This is the small cylinder of a hand pump that feeds a jack at up to 840 bar. It screws upright into an iron base and seals on a copper ring, 10 x 14 x 1 mm. Call the top of that ring zero: the base's M16 x 1.5 thread runs from 1.5 to 15 mm, where the base ends.

A 10 mm plunger works in it over 20 mm of stroke. The plunger's seal travels between 7 and 31 mm, and its 14 mm head must come to rest on the barrel's upper end at 52 mm. A swinging link passes 14 mm behind the axis. Garages should be able to take the barrel out with an ordinary spanner. One goes into each jack, 3,000 a year.

Pressure sets the material. The thinnest wall that sees it is the 14 mm nose around the 10 mm bore, where 840 bar gives about 260 MPa of hoop stress. I turn the barrel from 42CrMo4 bar that yields at 750 MPa, with seal face, thread and bore cut in one chucking so that the nose meets the copper squarely.

The nose is 4 mm long and as wide as the ring. Tightened to 50 N m, the thread presses on it with about 18 kN, while the oil lifts the barrel with roughly 3 kN, so the joint stays shut.

Above the base the barrel keeps its 16 mm diameter, well clear of the link. Two flats, 14 mm apart and 8 mm high, take the spanner. They lie above the seal's highest position, so they don't thin a pressurised wall. At the mouth the bore opens by a 1.5 mm long chamfer that leads the plunger's seal in.

The part in CadQuery (millimetres):

```python
"""Pump barrel. Its nose stands on z = 38, which is the brief's zero, the top of the copper ring."""

import cadquery as cq

BARREL_D, BARREL_TOP, BARREL_FLATS, BARREL_FLATS_H = 16, 90, 14, 8
BARREL_Z = 38
BARREL_NOSE_D = 14
BARREL_NOSE_L = 4
PLUNGER_D = 10
SIDES = (-1, 1)

bore, nose, outer, start = PLUNGER_D / 2, BARREL_NOSE_D / 2, BARREL_D / 2, BARREL_Z + BARREL_NOSE_L
barrel = (
    cq.Workplane("XZ")
    .polyline([(bore, BARREL_Z), (nose, BARREL_Z), (nose, start), (outer, start + 1), (outer, BARREL_TOP - 0.5),
               (outer - 0.5, BARREL_TOP), (bore + 0.5, BARREL_TOP), (bore, BARREL_TOP - 1.5)])
    .close()
    .revolve(360, (0, 0, 0), (0, 1, 0))
)
flats = (
    cq.Workplane("XY", origin=(0, 0, BARREL_TOP))
    .pushPoints([(0, s * (BARREL_FLATS + BARREL_D) / 2) for s in SIDES])
    .rect(BARREL_D, BARREL_D)
    .extrude(-BARREL_FLATS_H)
)

result = barrel.cut(flats)
```
